- Upper housing of a robot's charging dock. It covers a board whose infrared homing beams shine out through its front, and spreads a beacon's light all round.
- Datum: middle of the dock on the floor; x away from the robot, y along the dock.
- Base: its upper rim is an oval of 126 x 41 mm at z = 20, with an opening of 121 x 36 mm right through its 2 mm thick edge.
- Two posts on the dock's floor end at z = 88, at (0, ±42). Their tops are 2 mm thick, with 3.3 mm holes, reached from below.
- The board is 44 mm wide, stands at x = 3.5 to 5.1 and ends at z = 60.
- Two 3 mm LEDs: the beacon at (0, 0), shining up, and a green lamp at (6.5, -20), seen from above.
- A 1.8 mm cap of 116.5 x 31.5 mm covers the top, with a 3.1 mm hole over each LED.
- The dock weighs 0.19 kg, is lifted by this housing, and gets nudged by the robot.
- Visible, glossy black; 200,000 a year.

The housing must look black and yet pass infrared. PC with an infrared-passing dye does both, so no separate window is needed.

It is a drafted oval hood from z = 20 to 101. A tongue, 1 mm thick and 1.8 mm deep, enters the base's opening. The core has to leave downward past that tongue, so the inside can't be wider above it; that makes the wall 3.6 to 4 mm thick. Two 6.6 mm bosses reach down to the posts and take 2.9 mm screws from below, out of sight.

The beacon sits in a boss under the roof. Above it I sink a hollow cone with 45-degree sides. Light inside PC is totally reflected beyond about 39 degrees, so the cone turns the upward beam level all round, without a mirror.

The cap lies in a 2.9 mm recess. A small dimple under it makes room for the cap's gate mark.

The model, in CadQuery:

```python
"""Dock tower."""

import math
import cadquery as cq

DRAFT = 0.6
GATE_ROOM = 0.5  # depth of the recess that faces a gate's vestige
WALL = 2.0
PILOT = {2.2: 1.7, 2.9: 2.3}  # cored holes for thread-forming screws
BOSS = {2.2: 5.2, 2.9: 6.6}
DOCK_X, DOCK_L, DOCK_W, DOCK_H, DOCK_BAND, DOCK_TAPER = 186.5, 126, 41, 101, 20, 0.7
DOCK_CAP_L, DOCK_CAP_W, DOCK_CAP_Z = 116.5, 31.5, DOCK_H - 2.9
DOCK_LAMPS = [(DOCK_X, 0), (DOCK_X + 6.5, -20)]
DOCK_CAP_GATE = (DOCK_X, 12)
DOCK_POSTS, DOCK_POST_TOP = [(DOCK_X, 42), (DOCK_X, -42)], 88
BEACON_Z = 87


def discs(d, points, z):
    return cq.Workplane("XY", origin=(0, 0, z)).pushPoints(points).circle(d / 2)


def oval(length, width, z):
    return cq.Workplane("XY", origin=(DOCK_X, 0, z)).slot2D(length, width, 90)


def screw_bosses(body, points, size, top, foot, deep):
    """Bosses for thread-forming screws; the pilot runs from the free end to deep."""
    bosses = discs(BOSS[size], points, top).extrude(foot - top, taper=-DRAFT)
    pilots = discs(PILOT[size], points, top).extrude(deep - top)
    return body.union(bosses).cut(pilots)


def dock_oval(z, inset=0):
    return oval(DOCK_L - 2 * inset, DOCK_W - 2 * inset, z)


def dock_cap(z, grow):
    return oval(DOCK_CAP_L + 2 * grow, DOCK_CAP_W + 2 * grow, z)


def make_dock_tower():
    """Of black PC that lets infrared through. The dock's middle lies at x = DOCK_X, not at x = 0; y and z are the brief's."""
    ceiling, foot = DOCK_CAP_Z - WALL, DOCK_BAND - 1.8
    body = (
        dock_oval(DOCK_BAND)
        .extrude(DOCK_H - DOCK_BAND, taper=DOCK_TAPER)
        .faces(">Z")
        .edges()
        .fillet(1.5)
        .cut(dock_cap(DOCK_H, 1.5).extrude(-1.3, taper=45))
        .cut(dock_cap(DOCK_H, 0.15).extrude(DOCK_CAP_Z - DOCK_H))
        .union(dock_oval(foot, 2.6).extrude(DOCK_BAND - foot))
        .cut(dock_oval(foot, 3.6).extrude(ceiling - foot, taper=1))
    )
    body = screw_bosses(body, DOCK_POSTS, 2.9, DOCK_POST_TOP, ceiling, DOCK_CAP_Z - 1.2)
    body = body.cut(discs(3.1, DOCK_LAMPS[1:], DOCK_CAP_Z).extrude(-WALL))
    body = body.cut(discs(4, [DOCK_CAP_GATE], DOCK_CAP_Z).extrude(-GATE_ROOM))

    # the beacon shines up at a polished hollow cone, which throws its light level all round
    beacon, cone = DOCK_LAMPS[:1], BEACON_Z + 7.6
    r = 4.1 / 2
    r_top = r + (DOCK_CAP_Z - cone) * math.tan(math.radians(DRAFT))
    hollow = (
        cq.Workplane("XZ", origin=(DOCK_X, 0, 0))
        .polyline(
            [
                (0, cone - 1.9),
                (r - 1.9, cone - 1.9),
                (r, cone),
                (r_top, DOCK_CAP_Z),
                (0, DOCK_CAP_Z),
            ]
        )
        .close()
        .revolve(360, (0, 0, 0), (0, 1, 0))
    )
    return (
        body.union(discs(7, beacon, ceiling).extrude(BEACON_Z - ceiling, taper=DRAFT))
        .cut(discs(3.1, beacon, BEACON_Z).extrude(4.4))
        .cut(hollow)
    )


result = make_dock_tower()
```
